Background: a tiny brushless motor for a model aircraft needs the iron core that carries its coils.

- The core is 2.1 mm high and carries nine coils of 0.3 mm wire.
- It is glued to a tube of 5.0 mm diameter with a flat 2.35 mm from the axis. The flat must set the angle of the teeth.
- Twelve magnets turn round it, their inner faces at radius 5.65 mm.
- Torque is 7 mN m at full power, at 55,000 rpm. The field in the iron then alternates at 5.5 kHz.
- The wire is wound in place through the slot openings, over a 0.1 mm insulating coat.
- 80,000 cores a year.

At 5.5 kHz a solid core would overheat from eddy currents, so the core is built of thin silicon steel. I take 0.35 mm sheet, six to a stack. Sheet of 0.2 mm would lose less but need about ten. At six to a core, 480,000 sheets a year pay for a progressive die.

- The outside diameter is 11 mm, which leaves an air gap of 0.15 mm to the magnets.
- Nine teeth are 1.2 mm wide. The ring behind them is 0.68 mm wide; each side of it carries half a tooth's flux, so it needs at least 0.6 mm.
- Tooth tips spread into shoes 0.5 mm deep, which hold the coils in. The 0.8 mm openings between them pass the 0.3 mm wire.
- The bore has a 0.02 mm glue gap and a matching flat, so each sheet fits the tube at one angle only.

CAD program (CadQuery, mm):

```python
"""Stator lamination."""

import cadquery as cq

TUBE_D = 5
TUBE_FLAT = 2.35  # from the axis; it lines up the laminations' teeth
BOND = 0.02  # glue line
STATOR_D = 11
SHEET_T = 0.35
TEETH, TOOTH_W, YOKE_R, SHOE_R, SLOT_GAP = 9, 1.2, 3.2, 5, 0.8

shoes = (
    cq.Workplane("XY")
    .circle(STATOR_D / 2)
    .circle(SHOE_R)
    .extrude(SHEET_T)
    .polarArray(SHOE_R, 180 / TEETH, 360, TEETH)
    .rect(2, SLOT_GAP)
    .cutThruAll()
)
teeth = (
    cq.Workplane("XY")
    .polarArray((YOKE_R + SHOE_R) / 2, 0, 360, TEETH)
    .rect(SHOE_R - YOKE_R + 0.4, TOOTH_W)
    .extrude(SHEET_T)
)
yoke = cq.Workplane("XY").circle(YOKE_R).circle(TUBE_D / 2 + BOND).extrude(SHEET_T)
flat = cq.Workplane("XY", origin=(TUBE_FLAT + BOND, 0, 0)).box(
    0.3, 2, SHEET_T, centered=(False, True, False)
)

lamination = yoke.union(flat).union(teeth).union(shoes)

result = lamination
```
